We need 2,000 freezer drawers a year, each for eight boxes up to 128 × 88 × 32 mm and 125 g, in four bays two high. Upper boxes lift out from seats at 41.5 mm; lower ones leave to the right. From the lower front edge at mid-width, the drawer slides on a flat web between flanges 134.8 mm apart, with a deck at 78.3 mm height and a panel 379.2 mm back. A bump in the web, 15 mm wide and 1 mm high, lies 8 to 14 mm back; it must stop the drawer after 290 mm, but not when lifted. Dividers, 1.2 mm thick, stand 94.1, 187.6 and 281.1 mm back on four 8 mm tabs at 35 mm pitch, plus one at the left, 52 to 60 mm up. A rail's inner face is 65.2 mm right, 62.8 to 76.8 mm up. A handle pulls with 100 N at 63.5 mm.

The 100 N pull sets the gauge: 1.2 mm stainless 304, with an estimated 195 MPa still to be tested. One laser-cut blank gives floor, both end walls, left wall and right lip, and only the left wall's two corners are welded.

The drawer is 132.4 mm wide, for 1.2 mm of play a side, and 76.8 mm high, so it lifts 1.5 mm and clears the bump. A 20 mm track in the floor ends 304 mm back, which gives the 290 mm. The last floor hatch is only 35 mm wide, to keep metal behind that end.

The lip is 6 mm high; a finger through a hatch raises a lower box over it. The left wall is 60 mm high, with a 63.5 mm notch at each bay for gripping upper boxes. Each end wall has a tongue bent in as a ledge, and the front wall an ear for the rail. The front wall's upper left corner stands 16.8 mm above the left wall, where a square one could scratch a hand or tear a glove that reaches for a box, so it is rounded to 2 mm. The rear wall's edges turn forward at 45°, 0.2 mm proud of each side, and lead the drawer between the flanges.

The part in CadQuery (millimetres):

```python
"""Drawer. Floor, side wall, lip and both end walls in one blank; the side wall's two corners are welded.

Origin: underside of the floor at mid-width, 187.6 mm behind the front face; +Y points to the rear.
STOP_Y, MIDDLE and TRACK count from the frame's mouth, 3 mm ahead of the front face.
"""

from math import cos, pi, radians, sin, tan
import cadquery as cq

T = 0.8  # gauge of frame and clips
WALL = 1.2  # gauge of drawers and dividers, for a tug of 100 N at the handle
R, RO = WALL, 2 * WALL  # their bend radii; a square bend has one thickness inside
K = 0.38  # neutral line at that radius
SLIT = 1.8  # round tongues and under ears
RELIEF = 3.5  # bend reliefs under the ears and at the floor's corners
GAP = 0.2  # at a welded corner, and round a tab in its slot
CORNER = 2
LENGTH, WIDTH, HEIGHT = 383, 138, 159
LEVELS = 2
LEVEL = (HEIGHT - T) / LEVELS
CHANNEL_W = WIDTH - 2 * T
BAYS, PITCH = 4, 93.5
SIDE_PLAY, HEAD_ROOM = 1.2, 1.5  # the rail lies flush with the lip below it
DRAWER_W, DRAWER_H = CHANNEL_W - 2 * (T + SIDE_PLAY), LEVEL - T - HEAD_ROOM
INNER_L, INNER_W = BAYS * PITCH - WALL, DRAWER_W - 2 * WALL
WING, WING_ANGLE, WING_PROUD = 5, 45, 0.2  # the rear wall's edges lead the drawer in, ahead of its sides
TAIL = WING * sin(radians(WING_ANGLE)) + WALL * cos(radians(WING_ANGLE))  # depth of that wall with its wings
RECESS = 3  # fronts behind the frame's mouth
MIDDLE = RECESS + WALL + INNER_L / 2
HOME = LENGTH - T - (MIDDLE + INNER_L / 2 + TAIL)  # travel left to the back
LEDGE_Z, LEDGE, LEDGE_CORNER = 41.5, 15, 5  # seat of the upper boxes; reach from a wall's middle
WALL_LEDGE_W = 95
TONGUE = LEDGE - R - WALL / 2 + pi / 2 * (R + K * WALL)  # a ledge before it is bent
SIDE_H, NOTCH_Z, NOTCH_CORNER = 60, 14, 10  # left wall; an upper box is pinched and lifted through its notch
LIP = 6  # keeps the lower boxes in on the right
HATCH_W, HATCH_L = 83, PITCH - 2 * LEDGE  # floor opening, for a finger that lifts a lower box over the lip
LAST_HATCH_W = 35  # leaves the floor whole behind the out-stop
RUNNER = 15  # unbroken right edge of the floor, which rides over the channel's mouth
RAIL_H, RAIL_T = 14, 1
RAIL_Z = DRAWER_H - RAIL_H / 2
EAR = 12  # weld lap for the rail
TABS, TAB, TAB_PITCH = 4, 8, 35  # a divider's tabs stand in slots of floor and side wall
STOP_Y = 11
STOP_L = 6
TRACK_W, TRACK_PLAY = 20, 1
TRAVEL = 290  # three compartments are out; for the fourth the drawer is taken out as a tray
TRACK = (STOP_Y - HOME - TRACK_PLAY, STOP_Y + STOP_L + TRAVEL)
X, Y, Z = cq.Vector(1, 0, 0), cq.Vector(0, 1, 0), cq.Vector(0, 0, 1)


def setback(angle):
    """From the start of a bend to its outside corner."""
    return 2 * WALL * tan(radians(angle / 2))


def flange(heel, run, rise, width, reach, corner=CORNER, angle=90):
    """A bend and its leg: sheet that comes along run turns toward rise. heel: middle of the outside corner."""
    start = setback(angle)
    bend = (
        cq.Workplane("XZ", origin=(0, -start, 0))
        .moveTo(0, WALL / 2)
        .rect(width, WALL)
        .revolve(angle, (0, 2 * WALL), (1, 2 * WALL))
    )
    straight = cq.Workplane(origin=(0, start, 0)).box(width, reach - start, WALL, centered=(True, False, False))
    if corner:
        straight = straight.edges("|Z and >Y").fillet(corner)
    leg = bend.union(straight.rotate((0, 0, 0), (1, 0, 0), angle))
    place = cq.Plane(origin=heel, xDir=run.cross(rise), normal=rise).location
    return cq.Workplane(obj=leg.val().moved(place))


def window(width):
    """The opening that a ledge leaves in its wall, below it."""
    return (
        cq.Workplane(origin=(0, 0, LEDGE_Z + R - TONGUE - SLIT))
        .box(width + 2 * SLIT, WALL, TONGUE + SLIT, centered=(True, False, False))
        .edges("|Y and <Z")
        .fillet(LEDGE_CORNER + SLIT)
    )


def end_wall(width):
    """A drawer's front or rear wall, outer face at y = 0: bent up from the floor, with a tongue bent in as a ledge."""
    return (
        flange((0, 0, 0), -Y, Z, width, DRAWER_H, 0)
        .cut(window(WALL_LEDGE_W))
        .union(flange((0, 0, LEDGE_Z - WALL), -Z, Y, WALL_LEDGE_W, LEDGE + WALL / 2, LEDGE_CORNER))
    )


def eared(plate):
    """A cross wall whose front lies at y = 0, with an ear for the rail."""
    heel = DRAWER_W / 2 - RAIL_T
    room = cq.Workplane("XZ").moveTo(heel, RAIL_Z).rect(2 * RO, RAIL_H).extrude(-WALL)
    slit = (
        cq.Workplane("XZ")
        .pushPoints([(heel, DRAWER_H - RAIL_H - SLIT / 2)])
        .slot2D(2 * RELIEF, SLIT)
        .extrude(-WALL)
    )
    return plate.cut(room).cut(slit).union(flange((heel, 0, RAIL_Z), X, Y, RAIL_H, EAR))


heel = DRAWER_W / 2 + WING_PROUD - WING * cos(radians(WING_ANGLE))
rear_w, rear = 2 * (heel - setback(WING_ANGLE)), INNER_L / 2 + TAIL

# floor
drawer = cq.Workplane(origin=(0, R - INNER_L / 2, 0)).box(
    DRAWER_W - 2 * RO, INNER_L + TAIL - R - RO, WALL, centered=(True, False, False)
)
for bay, width in enumerate([HATCH_W] * (BAYS - 1) + [LAST_HATCH_W]):
    hatch = (
        cq.Workplane(origin=((DRAWER_W - width) / 2 - RUNNER, (bay - (BAYS - 1) / 2) * PITCH, 0))
        .box(width, HATCH_L, 3 * WALL)
        .edges("|Z")
        .fillet(R)
    )
    drawer = drawer.cut(hatch)
track = (
    cq.Workplane(origin=(0, (TRACK[0] + TRACK[1]) / 2 - MIDDLE, 0))
    .box(TRACK_W, TRACK[1] - TRACK[0], 3 * WALL)
    .edges("|Z")
    .fillet(R)
)
tab_slots = cq.Workplane().rarray(TAB_PITCH, PITCH, TABS, BAYS - 1).rect(TAB + GAP, WALL + GAP).extrude(WALL)
drawer = drawer.cut(track).cut(tab_slots)

# left wall
notches = (
    cq.Workplane("YZ", origin=(-DRAWER_W / 2, 0, SIDE_H + CORNER / 2))
    .rect(INNER_L, CORNER)
    .extrude(WALL)
    .union(
        cq.Workplane("YZ", origin=(-DRAWER_W / 2, 0, (NOTCH_Z + SIDE_H) / 2))
        .rarray(PITCH, 1, BAYS, 1)
        .rect(HATCH_L, SIDE_H - NOTCH_Z)
        .extrude(WALL)
    )
)
notches = (
    notches.edges("|X")
    .edges(cq.selectors.BoxSelector((-DRAWER_W, 1 - INNER_L / 2, SIDE_H - 0.5), (0, INNER_L / 2 - 1, SIDE_H + 0.5)))
    .fillet(LEDGE_CORNER)
    .edges("|X and <Z")
    .fillet(NOTCH_CORNER)
)
side_slots = (
    cq.Workplane("YZ", origin=(-DRAWER_W / 2, 0, SIDE_H - (TAB + GAP) / 2))
    .rarray(PITCH, 1, BAYS - 1, 1)
    .rect(WALL + GAP, TAB + GAP)
    .extrude(WALL)
)
side_wall = flange((-DRAWER_W / 2, 0, 0), -X, Z, INNER_L - 2 * GAP, SIDE_H).cut(notches).cut(side_slots)

# lip and end walls; the front wall's free corner, above the side wall, is rounded for the hand
front_wall = eared(end_wall(INNER_W)).edges("|Y and >Z and <X").fillet(CORNER)
drawer = (
    drawer.union(side_wall)
    .union(flange((DRAWER_W / 2, 0, 0), X, Z, INNER_L - 2 * (RELIEF - WALL), LIP))
    .union(front_wall.translate((0, -INNER_L / 2 - WALL, 0)))
    .union(end_wall(rear_w).rotate((0, 0, 0), (0, 0, 1), 180).translate((0, rear, 0)))
)
for side in (-1, 1):
    drawer = drawer.union(
        flange(
            (side * heel, rear, (DRAWER_H + RELIEF) / 2), X * side, -Y, DRAWER_H - RELIEF, WING, R, angle=WING_ANGLE
        )
    )

# reliefs at the floor's corners
front_reliefs = (
    cq.Workplane(origin=(0, -INNER_L / 2 - WALL, 0))
    .rarray(DRAWER_W, 1, 2, 1)
    .box(2 * RELIEF, 2 * RELIEF, 2 * RELIEF)
)
rear_reliefs = (
    cq.Workplane(origin=(0, rear, 0))
    .rarray(DRAWER_W, 1, 2, 1)
    .box(DRAWER_W - rear_w + 2 * WALL, 2 * (TAIL + RELIEF - WALL), 2 * RELIEF)
)

result = drawer.cut(front_reliefs).cut(rear_reliefs)
```
